Lining dust from the motor's brake must not reach the winding around it. Close the open side of the brake with one part; nothing turns against it.

Measured forwards from the front face of the brake's body: the body is 126 mm in diameter and extends backwards from zero. A steel end plate of the same diameter lies from 13.75 to 18.15 mm. Between them stand three spacers that reach out to 62.5 mm radius. Winding insulation begins at 65 mm radius, from 10.5 mm on. Two brake leads leave the body's side, their upper edge 5.3 mm behind zero, and must stay free. They come out through a slot in the body's rim, 5 mm wide, which is open to the front face and reaches 8 mm back from it.

The place reaches about 100 °C and is dry. The part goes on last, from the front, over the finished brake. 3,000 a year.

Only 2 mm of radius is free between the end plate and the winding's insulation, which rules out a screwed cover. A thin rubber sleeve needs no room for fixings. EPDM stands 100 °C and is compression moulded over a core.

The ring is 19 mm long. It laps the body by 3 mm, well short of the leads, and the end plate by 2.25 mm. The wall is 1.2 mm, so 0.8 mm of air is left between ring and insulation.

The ring alone does not close the leads' slot: below its edge an opening 5 mm wide and 5 mm high remains, and dust can fall through it. A longer ring would cover the leads, so the designer of the brake's body is asked to have the slot filled round them with potting resin before the brake is put together. The resin reaches from the slot's bottom to 0.5 mm below the front face, as it grows more than steel when warm, and lies flush with the rim, where the ring is bonded over it.

Its inside tapers from 125.8 to 125.5 mm by half a degree of draft, so it stretches slightly over both 126 mm rims. That stretch is 0.4 % at most, and rubber outgrows steel by about 0.016 % per kelvin: some 25 K above room temperature it is gone. The ring is therefore also bonded to the brake's body, and the stretch only holds it while the adhesive sets.

A bond at the body alone is not enough. At 100 °C, 80 K up, the rubber has outgrown the steel by 1.3 %; less the 0.4 % of stretch, the front end would stand about 0.5 mm off the end plate all round and let dust out. The 2.25 mm lap on the end plate is therefore bonded all round as well, with a thin bead of adhesive run in under the lifted edge once the ring is in place, so that none runs into the brake. Both bonds are of rubber-toughened cyanoacrylate for 120 °C, on a primer. To open the brake, the ring must be cut off and replaced.

CAD program (build123d, mm):

```python
"""Dust ring; z = 0 is its rear edge, 3 mm behind the front face of the brake's body, and +z points forwards."""

from math import dist, radians, tan
from build123d import *

LINER_DRAFT = 0.5
YOKE_D = 126
DUST_T = 1.2
DUST_L = 19
DUST_STRETCH = 0.5


def chamfered(points):
    """An outline in which each corner (r, z, c) is broken by c."""
    out = []
    for k, p in enumerate(points):
        if len(p) == 2:
            out.append(p)
            continue
        for q in (points[k - 1], points[(k + 1) % len(points)]):
            share = p[2] / dist(p[:2], q[:2])
            out.append((p[0] + (q[0] - p[0]) * share, p[1] + (q[1] - p[1]) * share))
    return out


def half_section(points, plane=Plane.XZ):
    """The sketch that a round piece is revolved from."""
    with BuildSketch() as sketch:
        Polygon(*chamfered(points), align=None)
    return plane * sketch.sketch


DUST_R, DUST_LEAN = (YOKE_D - DUST_STRETCH) / 2, DUST_L * tan(radians(LINER_DRAFT))
DUST_INSIDE = [(DUST_R + DUST_LEAN, 0), (DUST_R, DUST_L)]  # bonded all round at both ends, to the body and to the end plate

with BuildPart() as ring:
    revolve(half_section([*DUST_INSIDE, *[(r + DUST_T, z) for r, z in reversed(DUST_INSIDE)]]), Axis.Z)

result = ring.part
```
